When a carriage is drawn out of its rail, the balls in its side must not fall out. Measured from the carriage's middle and the screw's axis, the 3.175 balls lie in two rows at y 21.8, z 0 and -6, and the carriage's side, at y 21.6, ends in edges at z +1.68 and -7.68 beyond them. In use the rail's wall is close: between the rows it has a groove to y 24.6, from z -5.8 to -0.2. Plastic caps reach to x ±34, where a plate clamps whatever lies on them; M2.5 screws pass at y 12.7, z 1.5. Each cap also has a rest at y 23.55 with a key 3 x 1.2 at x ±28.5. One part per side makes 4,000 a year.

A single strip between the rows can hold both. It is 4.8 wide, so its edges stand 3.0 mm from the carriage's edges, and a 3.175 ball cannot pass. Where the lower row enters the caps the gap is about as wide as a ball, and only grease holds it there. The strip still clears the running balls by about 0.26.

The strip is 0.46 thick with its inner face at y 23.55. That leaves 0.6 to the bottom of the rail's groove and 0.4 above and below.

Its ends bend round the caps and slant up to eyes on the cap screws, where the plates clamp them. The eyes are 3.1, wide for an M2.5 screw, because the caps' keys do the placing through slots of 5.2 x 1.3. Two tight eyes and two keys would fight each other.

Stainless 304 is cut from strip and bent at 0.5 inside radius. It needs no coating, which would rub off on the balls.

The part in build123d (millimetres):

```python
"""Ball retainer. The +Y one. Origin: the carriage's middle, on the screw's axis"""

from build123d import *

ROW_Z = (0, -6)
MID_Z = sum(ROW_Z) / 2
BLOCK_L = 54
CAP_T = 7
CAP_SCREWS = [(-12.7, 1.5), (12.7, 1.5)]
STRIP_Y, STRIP_W, STRIP_T, STRIP_BEND_R, EYE_R, EYE_D = 23.55, 4.8, 0.46, 0.5, 2.4, 3.1  # ball retainer; its wide eyes leave the placing to the caps
KEY_L = 3
KEY_SLOT = (5.2, 1.3)
TAB_EDGES = ([(20.7, MID_Z + STRIP_W / 2), (14.7, CAP_SCREWS[1][1] + EYE_R)], [(18.7, MID_Z - STRIP_W / 2), (13.7, CAP_SCREWS[1][1] - EYE_R)])  # upper and lower
CAP_FACE = BLOCK_L / 2 + CAP_T
KEY_X = BLOCK_L / 2 + KEY_L / 2


def strip_tab():
    """A ball retainer's tab on the +Y side, as (y, z): it slants up from the bend to an eye on the cap screw."""
    (y, z), (upper, lower), bend = CAP_SCREWS[1], TAB_EDGES, STRIP_Y - STRIP_BEND_R
    with BuildSketch() as tab:
        with BuildLine():
            Polyline((y, z + EYE_R), *upper[::-1], (bend, upper[0][1]), (bend, lower[0][1]), *lower, (y, z - EYE_R))
            ThreePointArc((y, z - EYE_R), (y - EYE_R, z), (y, z + EYE_R))
        make_face()
        with Locations((y, z)):
            Circle(EYE_D / 2, mode=Mode.SUBTRACT)
    return tab.sketch


inner, outer, bend = STRIP_BEND_R, STRIP_BEND_R + STRIP_T, STRIP_Y - STRIP_BEND_R
tab = strip_tab()
with BuildPart() as strip:
    with BuildSketch(Plane.XY.offset(MID_Z)):
        with Locations((0, bend - 5)):
            RectangleRounded(2 * CAP_FACE, 10 + 2 * outer, outer)
            RectangleRounded(2 * (CAP_FACE - STRIP_T), 10 + 2 * inner, inner, mode=Mode.SUBTRACT)
        split(bisect_by=Plane.XZ.offset(-bend), keep=Keep.BOTTOM)
    extrude(amount=STRIP_W / 2, both=True)
    for x in (-CAP_FACE, CAP_FACE - STRIP_T):
        extrude(Plane.YZ.offset(x) * tab, amount=STRIP_T, dir=(1, 0, 0))
    with BuildSketch(Plane.XZ.offset(-STRIP_Y)):
        with Locations((-KEY_X, MID_Z), (KEY_X, MID_Z)):
            SlotOverall(*KEY_SLOT)
    extrude(amount=-STRIP_T, mode=Mode.SUBTRACT)

result = strip.part
```
